Two robot arms hang on a pair of upright side plates; this part ties the plates to the single column that carries the torso. Datum: column axis and its top face; x runs across the chest, y to the back.
- Column: 40 x 40 mm, four M6 threads at x ±15, y ±15.
- Side plates: inner faces at x ±72, each with two 5.5 mm holes at y ±28, 6 mm above the datum. They set the shoulders' alignment.
- Neck deck: a second plate, also 144 mm long, ties the side plates together 120 mm above the datum, with two M5 in each end. It does not touch the column.
- The chest's back shell fastens with M4 at x ±36, y 40, and two cable clips with M4 at x ±55.5, y 40, all 6 mm up.
- Cable bushes in the side plates reach down to 13 mm above the datum.
- Cooling air rises from below and leaves higher up.
- Each arm can put 120 N m on its side plate, in any direction.

The side plates take their alignment from this part's ends, so the ends have to be square and parallel. That speaks for milling a 6061 plate, 144 x 80 x 12 mm.

The 12 mm thickness puts edge threads on the 6 mm line with enough metal round an M5, and stays 1 mm below the cable bushes. The ends get two M5 each, 10 mm deep, and the back edge four M4. Against a moment about y, the two M5 of an end have only 6 mm of lever: alone they would take 120,000 / (2 x 6) = 10 kN each, above the 8.2 kN proof load of class 8.8. The neck deck keeps the side plates parallel, so the four corners share the moments of both arms. If these turn the same way, they add up to 240 N m, roughly 60 N m a corner. That is 60,000 / (2 x 6) = 5 kN a screw, against some 7 kN of preload. With one side plate off, the other has no such help, so no arm is loaded unless the neck deck is screwed to both.

Two slots, 42 x 30 mm, let air through and save 70 g. They leave two strips with 38 mm of width together. If all 120 N m of one arm bent the deck there, the stress would be 120,000 / (38 x 12² / 6) = 132 MPa, less than half of yield. The slots stay clear of the end threads, which lie at y ±28 while the slots end at ±21. Four 6.6 mm holes take the column's screws.

CAD program (FreeCAD, mm):

```python
"""Shoulder deck. The column's top face lies at z = 236."""

import FreeCAD as App
import Part
from FreeCAD import Vector

SHOULDER_X = 195
PITCH = {2.5: 0.45, 3: 0.5, 4: 0.7, 5: 0.8, 6: 1.0, 8: 1.25}
DOWN = Vector(0, 0, -1)


def corners(x, y, z):
    return [Vector(sx * x, sy * y, z) for sx in (1, -1) for sy in (1, -1)]


def tap_drill(d):
    return round(d - PITCH[d] + 0.001, 1 if d > 3 else 2)


def drilled_depth(d, depth):
    """Depth of the full diameter of the drill."""
    return depth + 3 * PITCH[d]


def drill(part, *tables):
    """Cuts rows of holes (kind, d, at, way, depth) into the part."""
    tools = []
    for kind, d, at, way, depth in tables:
        for p in at:
            tools.append(Part.makeCylinder(d / 2, depth, p, way))
            if kind == "tap":
                core = tap_drill(d)
                end = drilled_depth(d, depth)
                tools.append(Part.makeCylinder(core / 2, end - depth, p + way * depth, way))
                tools.append(Part.makeCone(core / 2, 0, 0.3 * core, p + way * end, way))
    for tool in tools:
        part = part.cut(tool)
    return part


FLANGE_Z = 50
MOUNT_T = 7
NECK_LENGTH = 66
SPINE_SCREWS = 15
DECK_Z = 236
DECK_T = 12
DECK_HALF = 40
DECK_X = SHOULDER_X - NECK_LENGTH - FLANGE_Z - MOUNT_T
DECK_SCREW_Y = (-28, 28)
DECK_WAY = (46, 30)
BACK_STAY_X = 36
CLIP_X = 66
CLIP_REACH = 10.5


def deck_ends(z):
    return [("tap", 5, [Vector(s * DECK_X, y, z + DECK_T / 2) for y in DECK_SCREW_Y], Vector(-s, 0, 0), 10) for s in (1, -1)]


SHOULDER_DECK_HOLES = [("drill", 6.6, corners(SPINE_SCREWS, SPINE_SCREWS, DECK_Z + DECK_T), DOWN, DECK_T), *deck_ends(DECK_Z),
                       ("tap", 4, [Vector(s * x, DECK_HALF, DECK_Z + DECK_T / 2) for x in (BACK_STAY_X, CLIP_X - CLIP_REACH) for s in (1, -1)],
                        Vector(0, -1, 0), 9)]


def slot(x, z, length, width):
    r = width / 2
    y = length / 2 - r
    a, b = Vector(x + r, -y, z), Vector(x + r, y, z)
    c, d = Vector(x - r, y, z), Vector(x - r, -y, z)
    edges = [Part.LineSegment(a, b).toShape(),
             Part.Arc(b, Vector(x, y + r, z), c).toShape(),
             Part.LineSegment(c, d).toShape(),
             Part.Arc(d, Vector(x, -y - r, z), a).toShape()]
    return Part.Face(Part.Wire(edges))


def deck(z, way):
    plate = Part.makeBox(2 * DECK_X, 2 * DECK_HALF, DECK_T, Vector(-DECK_X, -DECK_HALF, z))
    for s in (1, -1):
        plate = plate.cut(slot(s * way[0], z, 42, way[1]).extrude(Vector(0, 0, DECK_T)))
    return plate


plate = drill(deck(DECK_Z, DECK_WAY), *SHOULDER_DECK_HOLES)

result = plate.removeSplitter()
Part.show(result)
```
